Boots and bobbins scuff the corners of a trolley deck first, just inboard of the hoop that guards each end. A sacrificial pad is wanted there.

- The deck is 3 mm painted steel sheet, over a tube that runs along its edge.
- The pad is centred 90 inboard of the hoop, a 31.75 mm tube, on the same line along the deck.
- The deck sheet's edge is 30 outside that line.
- It must lie flat, with no lip high enough to trip over or to catch a bobbin.
- It must not lift in the middle when it is struck.
- 600 a year.

A flat pad in the deck's own 3.04 mm S235 doubles the thickness where it wears and raises the surface by only 3. At 110 x 45 it ends 19 short of the hoop and 7.5 inside the sheet's edge, so a weld can run all round.

Two 12 mm holes, 60 apart, open onto the sheet below. Plug welds in them hold down the middle, which an edge weld alone would leave free to drum. The corners have a radius of 6. The laser cuts outline and holes in one pass, and tumbling takes off the burr.

The part in build123d (millimetres):

```python
"""Corner plate."""

from typing import NamedTuple
from build123d import *

def corners(w, h, x=0, y=0):
    return [(x + i * w / 2, y + j * h / 2) for i, j in ((1, 1), (-1, 1), (-1, -1), (1, -1))]


def rounded(points, radius=0):
    """A polygon with round corners; a point's third number is its own radius."""
    with BuildSketch() as sketch:
        flat = [tuple(p[:2]) for p in points]
        area = sum(a[0] * b[1] - b[0] * a[1] for a, b in zip(flat, flat[1:] + flat[:1]))
        Polygon(*(flat if area > 0 else flat[::-1]), align=None)
        for x, y, r in ((*p, radius)[:3] for p in points):
            if r:
                fillet(sketch.vertices().sort_by_distance((x, y, 0))[0], r)
    return sketch.sketch


class Plate(NamedTuple):
    """A flat piece: corner points, thickness, and round holes as (d, points)."""
    outline: list
    thick: float
    holes: tuple = ()
    radius: float = 3


SHEET_T = 3.04
CORNER_PLATE = Plate(corners(110, 45), SHEET_T, [(12, [(-30, 0), (30, 0)])], 6)
size = CORNER_PLATE

with BuildPart() as part:
    with BuildSketch():
        add(rounded(size.outline, size.radius)) if isinstance(size.outline, list) else Circle(size.outline / 2)
        for d, points in size.holes:
            with Locations(*points):
                Circle(d / 2, mode=Mode.SUBTRACT)
    extrude(amount=size.thick)

result = part.part
```
